- This small pinion joins two stages of a servo's gear train. It carries a wheel and drives the next one at 3:1.
- Datum: its lower end face, Z up along its axis.
- It turns on a fixed, ground pin 1.992 in diameter, at about 5,400 rpm, greased.
- The carried wheel is aluminium with a 3.6 bore, 1.2 thick, from Z 0.15 to 1.35. It must not slip at 30 mN m.
- The driven wheel has 45 teeth, module 0.3, 20°, profile shift -0.3, centre distance 9.0, teeth from Z 1.85 to 3.25.
- A brass thrust face lies 0.05 below Z 0. A washer lies at Z 3.30.
- Stall load is 13 N at the teeth, in both directions.
- Make 20,000 a year. The only titanium in stock is commercially pure.

3:1 into 45 teeth means 15 teeth. At 20° that few would be undercut, so the profile is shifted by +0.3, which also matches the wheel's -0.3 on a 9.0 centre.

Root stress is about 13 / (1.4 x 0.3 x 0.35) = 88 MPa, which is easy, but small teeth meet often and wear. Pure titanium would gall on the pin. Tempered 42CrMo4 can be turned and hobbed from bar, and a phosphate coat holds grease.

The teeth run from Z 1.35 to 3.25, so they cover the driven wheel with 0.5 to spare below. The shank under them is 3.615, knurled, for a 0.015 press in the wheel. It is smaller than the 3.93 root circle, so the tooth ends form a shoulder that sets the wheel's height.

The shank is 1.35 long, 0.15 more than the wheel, so steel runs on the thrust face. The bore is 2.0, giving 0.008 play on the pin. Pressing the wheel on closes it by about 0.004, half of that play, so the bore is reamed to 2.0 again afterwards.

The part in build123d (millimetres):

```python
"""First pinion."""

import math
from build123d import *

STAGES = {1: (0.3, 12, 48, 1.2), 2: (0.3, 15, 45, 1.4), 3: (0.4, 13, 32, 2.0), 4: (0.4, 14, 40, 3.5)}
PRESSURE_ANGLE, SHIFT = 20, 0.3
BACKLASH = {1: 0.04, 2: 0.015, 3: 0.01, 4: 0.01}  # off each tooth
BORE = 2
PRESS = 0.015  # of the knurled shank in its wheel
PROUD = 0.15
EDGE = 0.15
LEAD_IN = 0.3
SHANK_D = {1: 3.6, 2: 4, 3: 4.4}
SHANK_L = {1: STAGES[1][3] + PROUD, 2: 1.6 + PROUD, 3: STAGES[3][3] + PROUD}
PINION_W = {1: 1.9, 2: 2.65, 3: 4}


def level(z, down=False):
    return Plane((0, 0, z), x_dir=(1, 0, 0), z_dir=(0, 0, -1 if down else 1))


def section(points):
    """A polygon in the XZ plane."""
    with BuildSketch(Plane.XZ) as sketch:
        with BuildLine():
            Polyline(*points, close=True)
        make_face()
    return sketch.sketch


def tip_d(gear):
    module, teeth, shift, _ = gear
    return module * (teeth + 2 + 2 * shift)


def pinion_of(stage):
    return STAGES[stage][0], STAGES[stage][1], SHIFT, BACKLASH[stage]


def tooth_gaps(z, gear):
    """The spaces between involute teeth; a tooth points along +X."""
    module, teeth, shift, backlash = gear
    a = math.radians(PRESSURE_ANGLE)
    pitch = module * teeth / 2
    base, root, tip = pitch * math.cos(a), pitch - module * (1.25 - shift), tip_d(gear) / 2
    thickness = module * (math.pi / 2 + 2 * shift * math.tan(a)) - backlash
    start, end = max(base, root), tip + 0.1 * module

    def flank(r, side):
        roll = math.acos(min(base / r, 1))
        half_tooth = thickness / (2 * pitch) + math.tan(a) - a - math.tan(roll) + roll
        turn = math.pi / teeth + side * (math.pi / teeth - half_tooth)
        return r * math.cos(turn), r * math.sin(turn)

    with BuildSketch(mode=Mode.PRIVATE) as gap:
        with BuildLine():
            for side in (1, -1):
                ThreePointArc(flank(start, side), flank((start + end) / 2, side), flank(end, side))
                if root < base:
                    Line(flank(root, side), flank(start, side))
            Line(flank(root, 1), flank(root, -1))
            Polyline(flank(end, 1), Vector(flank(end, 1)) * 1.05, Vector(flank(end, -1)) * 1.05, flank(end, -1))
        make_face()
    with BuildSketch(level(z)) as gaps:
        with PolarLocations(0, teeth):
            add(gap.sketch)
    return gaps.sketch


n = 1

bore, shank, rim = BORE / 2, (SHANK_D[n] + PRESS) / 2, tip_d(pinion_of(n + 1)) / 2
top = SHANK_L[n] + PINION_W[n]
with BuildPart() as part:
    revolve(section([(bore, EDGE), (bore + EDGE, 0), (shank - EDGE, 0), (shank, LEAD_IN), (shank, SHANK_L[n]), (rim, SHANK_L[n]),
                     (rim, top - EDGE), (rim - EDGE, top), (bore + EDGE, top), (bore, top - EDGE)]), Axis.Z)
    extrude(tooth_gaps(SHANK_L[n], pinion_of(n + 1)), PINION_W[n], mode=Mode.SUBTRACT)

result = part.part
```
